Seal the joint between a robot's elbow housing and its moulded rear lid to IP65, on a painted arm that is opened for service. Seen from behind, with z up from the elbow axis, the housing's flat face has a round top of R37.5 centred at z = 15, straight sides at y = ±37.5 and a flat bottom at z = -64 with R11 corners. The lid stands on it with a 2.6 mm wall along that outline. Seven screws with 4 mm shoulders hold the lid exactly 1 mm off the face, at (y, z) = (0, 48), (±30.4, 27.9), (±33, -27.5) and (±31.1, -57.6). A motor plate lies on the same face from z = -58 to -17, and is widest, out to y = ±31, between z = -46.5 and -37.5. Yearly need: 1,000.

The gap is fixed at 1 mm by the screws, so thickness is the first choice. Closed-cell EPDM foam 1.5 mm thick is squeezed by a third, enough to follow a moulded edge without bowing the lid. It is cut flat on a steel-rule die, which is cheap and leaves no joint in the ring.

The band is 3.2 mm wide. It carries the lid's 2.6 mm wall with a little to spare, and its inner edge stays clear of the motor plate, by 3.3 mm at the sides, where it lies at 34.3 mm, and by 2.8 mm at the bottom.

That band is too narrow to hold a screw hole, so it widens into an eye at each of the seven screws, with 3.4 mm of foam round the hole on the inside. The eyes fall above and below the widest part of the motor plate. Their holes are 3 mm, tight on the 4 mm shoulders, so they seal there.

The model, in build123d:

```python
"""Lid gasket, lying flat on z = 0. Its x is the housing's z, up from the elbow axis; its y runs across the housing."""

import math
from build123d import *

OFFSET = 15  # elbow axis to the centre of the round top
GASKET = 1.5
NECK_R = 37.5
ELBOW_LOW = -64
ELBOW_CORNER = 11


def outline(circles, inset=0.0, least=1.0):
    """The closed line that runs anticlockwise round circles (x, y, r); r < 0 is hollow, r = 0 a sharp corner."""
    if len(circles) == 1:
        return Pos(*circles[0][:2]) * Wire.make_circle(circles[0][2] - inset)
    normals = []
    for (x, y, r), (u, v, s) in zip(circles, circles[1:] + circles[:1]):
        a = math.atan2(v - y, u - x) - math.acos(max(-1, min(1, round((r - s) / math.hypot(u - x, v - y), 12))))
        normals.append(Vector(math.cos(a), math.sin(a)))
    arcs = []
    for k, (x, y, r) in enumerate(circles):
        a, b, radius = normals[k - 1], normals[k], r - inset
        kept = radius if radius * r > 0 and abs(radius) >= least else math.copysign(least, r) if r else 0
        centre = Vector(x, y) + ((a + b) * ((radius - kept) / (1 + a.dot(b))) if kept != radius else Vector())
        turn = (math.atan2(b.Y, b.X) - math.atan2(a.Y, a.X)) % math.tau - (math.tau if r < 0 else 0)
        arcs.append([centre + n * kept for n in (a, a.rotate(Axis.Z, math.degrees(turn / 2)), b)])
    edges = []
    for (a, middle, b), (c, _, _) in zip(arcs, arcs[1:] + arcs[:1]):
        edges += [Edge.make_three_point_arc(a, middle, b)] if a != b else []
        edges += [Edge.make_line(b, c)] if b != c else []
    return Wire(edges)


def twin(half):
    """An outline that is symmetric about its x axis, from the half below it."""
    return half + [(x, -y, r) for x, y, r in half[::-1] if y]


def spots(at, points):
    return [at * Pos(x, y, 0) for x, y in points]


def pairs(points):
    return [(x, side * y) for x, y in points for side in (-1, 1)]


def polar(circle, angle, inset):
    return circle[0] + (circle[2] - inset) * math.cos(math.radians(angle)), circle[1] + (circle[2] - inset) * math.sin(math.radians(angle))


ELBOW_SECTION = twin([(ELBOW_LOW + ELBOW_CORNER, ELBOW_CORNER - NECK_R, ELBOW_CORNER), (OFFSET, 0, NECK_R)])
LID_INSET = 4.5
LID_HOLES = [polar(ELBOW_SECTION[1], 0, LID_INSET)]
LID_HOLES += pairs([polar(ELBOW_SECTION[1], 67, LID_INSET), (-27.5, NECK_R - LID_INSET), polar(ELBOW_SECTION[2], 135, LID_INSET)])
plan = ELBOW_SECTION
opening = outline(ELBOW_SECTION, 3.2)
holes = LID_HOLES
screw = 3
at = Location()

with BuildPart() as sheet:
    with BuildSketch():
        add(at * Face(outline(plan)))
        with BuildSketch(mode=Mode.SUBTRACT):
            add(at * Face(opening))
            with Locations(spots(at, holes)):
                Circle(screw / 2 + 3.4, mode=Mode.SUBTRACT)
        with Locations(spots(at, holes)):
            Circle(screw / 2, mode=Mode.SUBTRACT)
    extrude(amount=GASKET, dir=(0, 0, 1))

result = sheet.part
```
